A general joint for a brick-built toy kart: it ends one shaft and lets another pass across it. Each kart takes eight, so 1,600,000 a year.

- Datum: the axis of the crossing shaft.
- Crossing shaft: a cross axle 4.7 mm across that turns freely. Elsewhere a 5 mm rubber hose is held there.
- Ended shaft: a cross axle, 4.7 mm across with 1.8 mm ribs, square to the first. It is held by friction and pulled out by hand. Its end must stop 4.1 mm from the datum: two joints on a 23.8 mm axle then make a strut of 32 mm.
- As hose guide the joint stands by its open end between four studs (4.85 mm across, 1.7 high, 8 mm pitch).
- At the strut's foot, 8.4 mm is free along the crossing shaft.
- Load: 10 N sideways at the strut's top, 32 mm from its foot.

The eye is 7.8 mm long, inside the 8.4 mm that the strut's foot allows. Its 4.8 mm hole gives an axle 0.1 mm of play and squeezes the hose by 0.2. Each end has a wider recess. Two studs stand on the eye's flanks.

The shank reaches 12 mm from the eye's axis. Its cross hole is 7.9 mm deep, so the axle bottoms at 4.1 mm and the strut's length needs no measuring. The hole pinches only two opposite rib tips, by 0.05 mm, and a 1 mm slit lets the 6.5 mm shank spring open. The slit stops short of the mouth, which stays a closed ring.

The mouth has a 7.4 mm flange with four round notches, so it wedges between four studs.

At the foot the strut's load makes 10 x 32 = 320 N mm, so a neck 7.6 mm thick joins shank and eye.

ABS, injection moulded along the eye's hole, with one slide for the socket. 1.6 million a year justify eight cavities.

CAD program (CadQuery, mm):

```python
"""Connector."""

import cadquery as cq
from math import radians, tan

PITCH, GAP = 8, 0.2
UNIT = PITCH - GAP
STUD, STUD_H = 4.85, 1.7
SOCKET = 4.8  # across a flange notch, 0.05 tight on a stud
HOLE = 4.8
RECESS = 6.2
RECESS_H = 0.8
AXLE, RIB = 4.7, 1.8  # 0.05 under the standard across the tips, for a moulded running fit
GRIP, SLACK = 0.05, 0.02  # a cross hole pinches two opposite rib tips and clears the flanks, so that its ring springs oval
PLAY, LEAD_IN = 0.1, 0.2
DRAFT = 0.5
LEAN = tan(radians(DRAFT))
FLANGE, FLANGE_H, SLIT = 7.4, 1.1, 1
SHANK = 6.5  # as wide as the room between four studs, for walls that fill
REACH, NECK = 12, 4.8  # from a connector's eye to its mouth, and to its shank
SOCKET_END = (PITCH + GAP) / 2  # from a connector's eye: an axle that bottoms here keeps the eye on the grid
THRUST = 4.2  # with PLAY, half the length of the bearing's cutter, which so runs out past both ends of the eye


def bearing():
    """The room of a round hole, with a recess at each end."""
    end, step = THRUST + PLAY, UNIT / 2 - RECESS_H
    half = [(0, HOLE / 2), (step, HOLE / 2 + step * LEAN), (step, RECESS / 2), (end, RECESS / 2), (end, 0)]
    outline = [(-x, r) for x, r in half[:0:-1]] + half
    return cq.Workplane("XY").polyline(outline).close().revolve(360, (0, 0, 0), (1, 0, 0))


def cross(width, corner, depth):
    """A cross with round inside corners."""
    return (
        cq.Workplane("XY")
        .rect(PITCH, width)
        .extrude(depth)
        .union(cq.Workplane("XY").rect(width, PITCH).extrude(depth))
        .edges("|Z")
        .edges(cq.selectors.BoxSelector((-width, -width, -1), (width, width, depth + 1)))
        .fillet(corner)
    )


def cross_hole(depth):
    """Tight on the tips of the ribs along y, and free of those along x."""
    free = (
        cq.Workplane("XY")
        .circle(HOLE / 2)
        .extrude(depth)
        .intersect(cq.Workplane("XY").rect(PITCH, RIB + GAP).extrude(depth))
    )
    tight = cq.Workplane("XY").circle((AXLE - GRIP) / 2).extrude(depth)
    return tight.union(free).intersect(cross(RIB + SLACK, 0.5, depth))


def sleeve():
    """A slit sleeve from z = 0 up; the notches of its flange fit between four studs."""
    flange = (
        cq.Workplane("XY")
        .circle(FLANGE / 2)
        .extrude(FLANGE_H)
        .cut(cq.Workplane("XY").rarray(PITCH, PITCH, 2, 2).circle(SOCKET / 2).extrude(FLANGE_H))
    )
    shank = cq.Workplane("XY").circle(SHANK / 2).extrude(REACH - NECK)
    slit = cq.Workplane("XY", origin=(0, 0, UNIT / 2)).box(PITCH, SLIT, UNIT - 2 * FLANGE_H - GAP)
    return flange.union(shank).cut(slit)


eye = cq.Sketch().circle(FLANGE / 2).rect(UNIT, STUD + 0.4).clean()
neck = cq.Workplane("XY", origin=(0, 0, -NECK)).circle(FLANGE / 2 + PLAY).extrude(NECK - 2)
studs = (
    cq.Workplane("XZ")
    .circle(STUD / 2)
    .extrude(UNIT / 2 + STUD_H, both=True)
    .faces("|Y")
    .chamfer(LEAD_IN)
)
# room for the gate scar on the axle's end
scar = cq.Workplane("XY", origin=(0, 0, -SOCKET_END)).circle(RIB / 2 - PLAY).extrude(RECESS_H / 2, both=True)

connector = (
    cq.Workplane("YZ")
    .placeSketch(eye)
    .extrude(UNIT / 2, both=True, taper=DRAFT)
    .union(neck)
    .union(sleeve().translate((0, 0, -REACH)))
    .union(studs)
    .cut(bearing())
    .cut(cross_hole(REACH - SOCKET_END).translate((0, 0, -REACH)))
    .cut(scar)
)

result = connector
```
